This is the housing at the front of a hand rivet gun. Datum: the nose axis at the lower end face; x runs back, z up.

- Nosepiece: M6 x 0.75, its hexagon, 9 mm across flats, seated on the end face, pushing up with 7.5 kN.
- Jaw case: 13.8 mm across, 17.5 mm from 25.6 mm above its foot. It stands at z 9, rises 6.3 mm, and tops out at z 69.5. It goes in, and is serviced, from above.
- Rocker: 18.2 mm wide, on a 7.85 mm pin at x 14, z 48.5, loaded with 12 kN. It enters from below.
- Joint to the frame: axis at 45°, rising rearward through x 46.5, z 56, where the frame's 47 x 28 mm face lies. Leave a 2.2 mm gap. A 13.85 mm sleeve draws on a nut, 19 mm across flats, seated 7.7 mm from the frame's face; the nut mustn't turn.

Rivets are set 15 mm from a wall in front. 50,000 a year.

Barrel, rooms and sloping joint in one piece suggest a die casting in A380, powder coated with the fits masked. Two slides core it. The upper room, open at the top, takes the jaw case; the lower one, open underneath, takes rocker and nut. Its cheeks stand about 19.8 mm apart at the nut and so hold its flats. Both rooms have 1.3° of draft.

The barrel is about 22 mm across with a 14 mm bore, so its wall is about 4 mm. The front stands 11.7 mm from the nose axis, inside the 15 mm.

At the pin the cheeks are about 4.2 mm thick, and 1 mm bosses bring that to 5.2: 12 kN / (2 x 5.2 x 8) = 144 MPa, close to the alloy's yield of 160. The nosepiece's seat has only 38 mm², or 197 MPa, so it will bed in under the hardest rivets. The joint wall is 5.5 mm, as the nut's seat sets it.

The part in CadQuery (millimetres):

```python
"""Head. The nose axis is x = 0; z = 0 lies 6 mm below the lower end face, so heights here are 6 mm more than the brief's."""

from math import cos, radians, sin, tan
import cadquery as cq

HEAD_PIN = (14, 54.5)
JOINT, JOINT_ANGLE, JOINT_HALF = cq.Vector(46.5, 62), 45, 23.7  # middle, slope and half length of the frame's joint face
WIDTH = 28
BOSS_D, BOSS_H = 14.5, 1
HEAD_FRONT, HEAD_TOP, HEAD_BOTTOM, CHIN_X, CHIN_Z = -11.7, 76.5, 28, 8, 38
BARREL_D, BARREL_TAPER, BARREL_CONE, NOSE_D, NOSE_Z = 22, 0.3, 11.5, 15, 6
BADGE_AT, BADGE, BADGE_RIM = (27.5, 39), (33, 17.5, 0.4), (29.5, 11.5, 1)
BORE_D, BORE_FLOOR, BORE_TOP, REAR_WALL = 14, 15, 40, 5.5
ROOM_W, ROOM_FRONT, ROOM_REAR, DRAFT, CAST_R = 19, -9, 26, 1.3, 0.6
PLATE_T = 1
DISC_H = 1.2
SLEEVE_D = 14
NUT_AF = 19
PIN_D = 8
LEAD_IN = 0.2
NOSE_THREAD = 6
ALONG = cq.Vector(cos(radians(JOINT_ANGLE)), sin(radians(JOINT_ANGLE)))  # the swivel axis, from head to frame
ACROSS = cq.Vector(-ALONG.y, ALONG.x)
GAP = PLATE_T + DISC_H


def on_joint(along, across):
    return JOINT + ALONG * along + ACROSS * across


SWIVEL = cq.Plane((JOINT.x, 0, JOINT.y), (ALONG.y, 0, -ALONG.x), (ALONG.x, 0, ALONG.y))  # z along the swivel axis, x down the joint face


def turned(*profile):
    """A piece of revolution about z from corners (r, z)."""
    return cq.Workplane("YZ").polyline(profile).close().revolve(360, (0, 0), (0, 1))


def pin_bosses(place):
    return (
        cq.Workplane("XZ", origin=(0, -WIDTH / 2, 0))
        .moveTo(*place)
        .circle(BOSS_D / 2)
        .extrude(BOSS_H, taper=20)
        .mirror("XZ", union=True)
    )


def tapped(d, depth):
    """A tapped hole along +z from its countersunk mouth."""
    return turned((0, 0), (d / 2 + LEAD_IN, 0), (d / 2, LEAD_IN), (d / 2, depth), (0, depth))


def head_side():
    top = on_joint(-GAP, (HEAD_TOP - on_joint(-GAP, 0).y) / ACROSS.y)
    corner = on_joint(-GAP, -JOINT_HALF)
    belly = corner - ALONG * ((corner.y - HEAD_BOTTOM) / ALONG.y)
    points = [(p.x, p.y) for p in (top, corner, belly)]
    return [(HEAD_FRONT - 1, HEAD_TOP), *points, (CHIN_X, HEAD_BOTTOM), (HEAD_FRONT - 1, CHIN_Z)]


def barrel():
    r = BARREL_D / 2
    return (
        turned((0, NOSE_Z), (NOSE_D / 2, NOSE_Z), (r - BARREL_TAPER, BARREL_CONE), (r + BARREL_TAPER, BORE_TOP), (0, BORE_TOP))
        .edges("<Z")
        .fillet(0.8)
        .edges(cq.selectors.NearestToPointSelector((0, 0, BARREL_CONE)))
        .fillet(2)
    )


def room_plan(z, grow):
    """The plan of the jaw case's room at height z, grown all round by its draft."""
    front, side, rear = ROOM_FRONT - grow, ROOM_W / 2 + grow, ROOM_REAR + grow
    flat = ROOM_W / 2 + ROOM_FRONT
    return (
        cq.Workplane("XY", origin=(0, 0, z))
        .moveTo(rear, -side)
        .lineTo(rear, side)
        .lineTo(0, side)
        .tangentArcPoint((front, flat), relative=False)
        .lineTo(front, -flat)
        .tangentArcPoint((0, -side), relative=False)
        .close()
        .val()
    )


def head_rooms():
    """The room for the jaw case, open at the top, and the room for rocker and nut, open underneath."""
    wall, behind, slope = on_joint(-GAP - REAR_WALL, 0), BARREL_D / 2 + 1, tan(radians(DRAFT))
    wall_top, wall_end, floor_end = wall + ACROSS * ((ROOM_REAR - wall.x) / ACROSS.x), wall - ACROSS * 40, CHIN_X + 1.5

    height = HEAD_TOP + 1 - BORE_TOP
    grow = height * slope
    upper = (
        cq.Workplane(obj=cq.Solid.makeLoft([room_plan(BORE_TOP, 0), room_plan(BORE_TOP + height, grow)]))
        .faces("<Z")
        .edges("not >X")
        .fillet(CAST_R)
    )
    rear = (  # the fillet ends with the floor, clear of the rocker
        cq.Workplane("XY", origin=((floor_end + ROOM_REAR) / 2, 0, BORE_TOP))
        .rect(ROOM_REAR - floor_end, ROOM_W)
        .workplane(offset=height)
        .rect(ROOM_REAR - floor_end + 2 * grow, ROOM_W + 2 * grow)
        .loft()
    )
    run, rise = ROOM_REAR - behind, wall_top.y - BORE_TOP
    rocker = (
        cq.Workplane("XZ")
        .polyline([(behind - run, BORE_TOP - rise), (behind + 2 * run, BORE_TOP - rise), (behind + 2 * run, BORE_TOP + 2 * rise)])
        .close()
        .extrude(WIDTH, both=True)
    )
    upper = upper.union(rear).cut(rocker)

    low, high = [NUT_AF / 2 + 0.25 + (wall.y + 4 - z) * slope for z in (0, HEAD_TOP)]
    lower = (
        cq.Workplane("XZ")
        .polyline([
            (behind, BORE_TOP),
            (floor_end, BORE_TOP),
            (CHIN_X + 0.7, HEAD_BOTTOM - 1),
            (wall_end.x, HEAD_BOTTOM - 1),
            (wall_end.x, wall_end.y),
            (wall_top.x, wall_top.y),
        ])
        .close()
        .extrude(WIDTH, both=True)
        .intersect(
            cq.Workplane("YZ")
            .polyline([(-low, 0), (low, 0), (high, HEAD_TOP), (-high, HEAD_TOP)])
            .close()
            .extrude(100, both=True)
        )
        .edges()
        .sort(lambda e: e.Length())[-2:]
        .fillet(CAST_R)
        .cut(barrel())
    )
    return upper.add(lower)


def head_body():
    side = cq.Workplane("XZ").polyline(head_side()).close().extrude(WIDTH, both=True)
    badge = (
        cq.Workplane("XZ", origin=(BADGE_AT[0], -WIDTH / 2, BADGE_AT[1]))
        .placeSketch(cq.Sketch().rect(*BADGE[:2]).vertices().fillet(0.8))
        .extrude(BADGE[2], taper=20)
    )
    rim = (
        cq.Workplane("XZ", origin=(BADGE_AT[0], -WIDTH / 2 - BADGE[2], BADGE_AT[1]))
        .slot2D(*BADGE_RIM[:2])
        .slot2D(*[size - 2 * BADGE_RIM[2] for size in BADGE_RIM[:2]])
        .extrude(BOSS_H - BADGE[2])
    )
    return (
        cq.Workplane("XY", origin=(HEAD_FRONT + 50, 0, 0))
        .slot2D(100, WIDTH)
        .extrude(HEAD_TOP + 1)
        .intersect(side)
        .edges("not |Z")
        .fillet(CAST_R)
        .union(barrel())
        .union(pin_bosses(HEAD_PIN))
        .union(badge)
        .union(rim)
    )


bore = cq.Workplane("XY", origin=(0, 0, BORE_FLOOR)).circle(BORE_D / 2).extrude(HEAD_TOP - BORE_FLOOR)
pin_hole = cq.Workplane("XZ").moveTo(*HEAD_PIN).circle(PIN_D / 2).extrude(WIDTH, both=True)
sleeve_hole = cq.Workplane(SWIVEL).circle(SLEEVE_D / 2).extrude(-(GAP + REAR_WALL + 1))

result = (
    head_body()
    .cut(head_rooms())
    .cut(bore)
    .cut(tapped(NOSE_THREAD, BORE_FLOOR).translate((0, 0, NOSE_Z)))
    .cut(pin_hole)
    .cut(sleeve_hole)
)
```
